Rocker switches must be pulled as well as pushed, so the pusher's arm is hinged to a pad stuck on the rocker. This part is the link between them. Origin: roof of the arm's socket on the link's axis; z up, x towards the socket's mouth.

- Socket: sliding dovetail, 4.42 mm wide down to z -0.5 and 3.22 from z -1.2; round closed end; open at x 4; arm's underside at z -1.6. A pip 0.35 mm high and 1 mm long at x 2, on a spring tongue in the roof, should click in.
- Hinge: 1 mm steel pin along x at z -6, fixed in the pad's two lugs, which stand 4.8 mm apart. The pad's plate lies 1.7 mm from the pin's axis.
- The pad tilts freely with the rocker, up to 30° each way.
- Load: 10 N push, 3 N pull.
- Fitted by hand; 200,000 a year.

The link has a dovetail head, a short stem and a hinge barrel, moulded in ABS with one side core for the pin's bore.

The barrel is 3 mm in diameter, so it clears the pad's plate by 0.2 mm as it turns. It is 4.6 mm long, which leaves 0.1 mm to each lug. The 1.1 mm bore turns freely on the pin and leaves 0.95 mm of wall. Under 10 N the pin presses on it with only 10 / (1 × 4.6) = 2.2 MPa.

The stem is 2.2 mm thick. It has 3.8 mm² of section, which gives 2.6 MPa at 10 N.

The head is 4.3 mm wide with 0.06 mm of play a side, and its sloping flanks take the pull. A groove across the top receives the pip, and the round end leads it into the socket.

The model, in build123d:

```python
"""Rocker stem."""

from build123d import *

TAIL_W, TAIL_NECK, TAIL_LAND, TAIL_SLOPE, TAIL_H, TAIL_END = 4.3, 3.1, 0.5, 0.7, 1.8, 3.5
DETENT_X, DETENT_W, DETENT_H = 2, 1, 0.35  # groove across the head, for the pip in the socket's roof
ROCKER_STEM_D, ROCKER_DROP, BARREL_D, BARREL_LENGTH = 2.2, 6, 3, 4.6
PIN_D = 1
PIN_PLAY = 0.1
HANGING = (Align.CENTER, Align.CENTER, Align.MAX)


def dovetail_side(grow=0, top=0):
    wide, narrow = TAIL_W / 2 + grow, TAIL_NECK / 2 + grow
    return [(wide, top), (wide, -TAIL_LAND), (narrow, -TAIL_LAND - TAIL_SLOPE), (narrow, -TAIL_H)]


def dovetail_section(grow=0, top=0):
    side = dovetail_side(grow, top)
    with BuildSketch() as section:
        Polygon(*[(-y, z) for y, z in side], *side[::-1], align=None)
    return section.sketch


def dovetail(length, grow=0):
    """Head of a tip, hanging from z = 0: round where it leads, and running on along +x."""
    with BuildPart() as head:
        with BuildSketch(Plane.YZ):
            Polygon((0, 0), (0, -TAIL_H), *dovetail_side(grow)[::-1], align=None)
        revolve(axis=Axis.Z, revolution_arc=180)
        extrude(Plane.YZ * dovetail_section(grow), amount=length, dir=(1, 0, 0))
    return head.part


def detent(width):
    with BuildPart() as wedge:
        with BuildSketch(Plane.XZ):
            Polygon((DETENT_X - DETENT_W / 2, 0), (DETENT_X, -DETENT_H), (DETENT_X + DETENT_W / 2, 0), align=None)
        extrude(amount=width / 2, both=True)
    return wedge.part


def tip_head():
    with BuildPart() as head:
        add(dovetail(TAIL_END))
        add(detent(TAIL_W), mode=Mode.SUBTRACT)
    return head.part


with BuildPart() as stem:
    with BuildSketch(Plane.YZ):
        with Locations((0, -ROCKER_DROP)):
            Circle(BARREL_D / 2)
    extrude(amount=BARREL_LENGTH / 2, both=True)
    Cylinder(ROCKER_STEM_D / 2, ROCKER_DROP, align=HANGING)
    add(tip_head())
    with BuildSketch(Plane.YZ):
        with Locations((0, -ROCKER_DROP)):
            Circle((PIN_D + PIN_PLAY) / 2)
    extrude(amount=BARREL_LENGTH / 2, both=True, mode=Mode.SUBTRACT)

result = stem.part
```
